In a robot wrist's oil bath, a ball bearing of 47 mm outside diameter slides into its bore flush with the face, and something must stop it from creeping out, or the mitre gear on its 20 mm shaft loses its mesh. The gear's back, 50 mm across, turns 2 mm from that face; beyond this diameter there is more room, and two M4 threads lie on a 72 mm circle about the shaft, while the next shaft's identical fitting is 92 mm away. Gear, bearing and keeper go into the wrist together, through an 84 mm bore about the shaft's axis. Tooth thrust pushes the bearing into its seat, so only the weight and shaking of a shaft under 5 kg act outward; the yearly need is 60.

Only 2 mm separate the bearing from the turning gear, so the keeper is a 1 mm sheet ring and leaves 1 mm of running room. Laser-cut S235 is strong enough for the weight of one light shaft, and needs no coating in oil.

The 41 mm bore laps the bearing's outer ring by 3 mm all round and stays well clear of the shaft. The outside is 82 mm: this leaves 2.75 mm of metal beyond the 4.5 mm screw holes, and 10 mm to the neighbouring keeper at 92 mm spacing. It must not grow into that gap, for it passes the 84 mm bore with only 1 mm to spare all round.

Two screws are enough for this load. Their heads stand outside the gear's 50 mm back, where there is room for them.

The model, in CadQuery:

```python
"""Bearing keeper 6204."""

import cadquery as cq

KEEPER_D, KEEPER_T, KEEPER_CIRCLE, KEEPER_LAP = 82, 1, 72, 3  # shuts the outer ring of a locating bearing in, so that its gear keeps its mesh
CLEAR = {3: 3.4, 4: 4.5, 5: 5.5, 6: 6.6, 8: 9, 10: 11, 12: 13.5, 16: 17.5, 20: 22, 24: 26}

KEEPER_SCREWS = [(0, KEEPER_CIRCLE / 2), (0, -KEEPER_CIRCLE / 2)]
seat = 47

result = (
    cq.Workplane("XY")
    .circle(KEEPER_D / 2)
    .circle(seat / 2 - KEEPER_LAP)
    .extrude(KEEPER_T)
    .faces(">Z")
    .workplane(origin=(0, 0, KEEPER_T))
    .pushPoints(KEEPER_SCREWS)
    .hole(CLEAR[4])
)
```
